Every rear connection of a bench gas instrument sits in this panel. In mm, y runs left and z up from the case's right side at bench level; x runs back from its front.

- Partition and deck meet its inner face, x 407, with M3 threads at y/z 74/40, 74/190, 74/370, 40/398, 200/398.
- M3 screws hold covers to it: sides 14/60, 14/300, 215/60, 215/300; top 12/401, 217/401, 40/460, 189/460. Others rise through the base (top z 9.5) at x 396.5, y 50, 170.
- Side panels, outer faces y 0 and 229, wrap round its edges with bends of 3 mm outer radius. Their bottom flanges lie on the base and reach y 20 and 209.
- M7 unions 125/45, 125/85, 125/444; M12 gas controls 185/150, 185/90; M20 gland 185/420.5; M4 earth studs 28/135, 52/135.
- Needle valve's hexagon, 12.7 across corners, 96/235.
- D-sub plugs, 17.9 × 9.4, 48/256.5, 48/316.5; M3 posts 12.5 either side.
- Snap-in mains inlet, 27.2 × 47.2, for 1.5 mm edges, 42/70.

The top cover drops on from above. Its underside is z 472.5; its side lips reach y 7 and 222, and end at x 403.

500 a year.

The mains inlet snaps into a 1.5 mm edge, and that fixes the sheet. I use DC01 steel, punched, bent and powder coated, with all the cut-outs in one flat web.

The mains earth runs through this sheet from one earth stud to the other, and powder coat insulates. Under the earth rings it could leave the power supply without an earth. So I have both stud holes, and a 12 mm circle round each on the inner face, masked before coating. The earth nuts, 10 mm across the flange, then clamp the rings on to bare steel.

The top edge is bent forwards into an 8 mm lip at z 471, 1.5 mm below the cover. Its rounded bend leads the cover's rear flange on, where a raw edge would catch it. The lip runs from y 10 to 219, so the cover's side lips pass it with 3 mm to spare. A 20 mm flange at the bottom takes the screws from the base.

Covers come off for service, so their threads stay in this panel. These and the base's screws get drawn collars: 2.8 mm of thread, against 1.5 mm in plain sheet. Partition and deck have threads of their own, so they need only 4.2 mm holes.

The needle valve passes a 14 mm hole, which lets its hexagon turn. The D-sub openings are 18.8 × 10.4 mm, about 0.5 mm clear of the plug all round.

The part in FreeCAD (millimetres):

```python
"""Rear panel."""

import FreeCAD as App
import Part
from FreeCAD import Vector
from math import sqrt

X, Y, Z = Vector(1, 0, 0), Vector(0, 1, 0), Vector(0, 0, 1)


def at(x, y, z, way=Z):
    """A place whose axis points along way, out of the work."""
    return Vector(x, y, z), way


DEPTH, WIDTH, HEIGHT = 410, 229, 474
T, BEND = 1.5, 1.5  # sheet, and its inner bend radius
CORNER = T + BEND
FLANGE = 20
EDGE = 12
FOOT_H = 8
WAIST = 389
FLOOR, DECK = FOOT_H + T, WAIST - T
CEILING, BACK, WALL_Y = DECK - T, DEPTH - 2 * T, 86
COVER_LIP = 8
COLLAR_H = 1.3
PANEL_CLEAR = 4.2
UNION_THREAD = 7
OVEN_Z = 414
UNIONS = [at(BACK + T, 125, z, X) for z in (45, 85, 444)]  # gas, waste, carrier
REGULATOR, CONTROLLER = (at(BACK + T, 185, z, X) for z in (150, 90))
UNIT_THREAD = 12
BAR_H = 20
SEAT_Y = 5
BONNET_H = 6
NEEDLE_BONNET = at(BACK - 2 + BONNET_H, WALL_Y + BAR_H / 2, 240 - SEAT_Y, X)
LINE_D = 13
LINE_Y = 185
LINE_BUSH = at(BACK + T, LINE_Y, OVEN_Z + LINE_D / 2, X)
SOCKET = at(BACK + T, 48, 256.5, X)
JACK_PITCH = 25
TERMINAL = at(BACK + T, 48, 256.5 + 60, X)  # RS-232 for the keypad or PC
SOCKETS = [SOCKET, TERMINAL]
INLET, INLET_CUT = at(BACK + T, 42, 70, X), (27.5, 47.5)
EARTHS = [at(BACK + T, y, 135, X) for y in (28, 52)]  # inlet, supply; mask each hole, and 12 round it on the inner face, before coating
SCREWS = {
    "rear foot": [at(BACK + T - EDGE, y, FOOT_H, -Z) for y in (50, 170)],
    "rear wall": [at(BACK + T, WALL_Y - EDGE, z, X) for z in (40, 190, 370)],
    "rear deck": [at(BACK + T, y, CEILING + EDGE, X) for y in (40, 200)],
    "right panel": [at(DEPTH, EDGE + 2, z, X) for z in (60, 300)],
    "left panel": [at(DEPTH, WIDTH - EDGE - 2, z, X) for z in (60, 300)],
    "top cover": [at(DEPTH, y, z, X) for side, z in ((40, HEIGHT - EDGE - 2), (EDGE, WAIST + EDGE)) for y in (side, WIDTH - side)],
}


def holes(places, d, depth=T):
    return [Part.makeCylinder(d / 2, depth, p, -way) for p, way in places]


def screws(*keys):
    return [p for key in keys for p in SCREWS[key]]


def fold(z, inward, length, start, end):
    """A bend from the rear sheet to the side at z, with a leg that ends at length, outside."""
    def point(u, v):
        return Vector(BACK + T - v, start, z + inward * u)

    outer, inner = CORNER - CORNER / sqrt(2), CORNER - BEND / sqrt(2)
    profile = Part.Wire([
        Part.Arc(point(CORNER, 0), point(outer, outer), point(0, CORNER)).toShape(),
        Part.makePolygon([point(0, CORNER), point(0, length)]).Edges[0],
        Part.makePolygon([point(0, length), point(T, length)]).Edges[0],
        Part.makePolygon([point(T, length), point(T, CORNER)]).Edges[0],
        Part.Arc(point(T, CORNER), point(inner, inner), point(CORNER, T)).toShape(),
        Part.makePolygon([point(CORNER, T), point(CORNER, 0)]).Edges[0],
    ])
    return Part.Face(profile).extrude(Y * (end - start))


low, high = FLOOR, HEIGHT - CORNER
panel = Part.makeBox(T, WIDTH - 2 * CORNER, high - low - 2 * CORNER, Vector(BACK, CORNER, low + CORNER))
panel = panel.fuse([
    fold(low, 1, FLANGE, FLANGE + 2, WIDTH - FLANGE - 2),
    fold(high, -1, COVER_LIP, 10, WIDTH - 10),  # its bend leads the top cover on
]).removeSplitter()

# Drawn collars, tapped M3, in the sheet that lies T under the screw heads
tapped = screws("rear foot", "right panel", "left panel", "top cover")
collars = [Part.makeCylinder((3 + T) / 2, COLLAR_H, p - way * (2 * T), -way) for p, way in tapped]
panel = panel.fuse(collars).removeSplitter()

cuts = holes(tapped, 3, 2 * T + COLLAR_H)
cuts += holes(screws("rear wall", "rear deck"), PANEL_CLEAR)
cuts += holes(UNIONS, UNION_THREAD + 0.2)
cuts += holes([REGULATOR, CONTROLLER], UNIT_THREAD + 0.3)
cuts += holes([NEEDLE_BONNET], 14, BONNET_H)
cuts += holes([LINE_BUSH], 20.3)
cuts += holes(EARTHS, 4)
cuts += holes([(p + Y * y, way) for p, way in SOCKETS for y in (-JACK_PITCH / 2, JACK_PITCH / 2)], 3.2)
for places, (w, h) in (([INLET], INLET_CUT), (SOCKETS, (18.8, 10.4))):
    for p, way in places:
        cuts.append(Part.makeBox(2 * T, w, h, p - Vector(T, w / 2, h / 2)))

result = panel.cut(cuts)
Part.show(result)
```
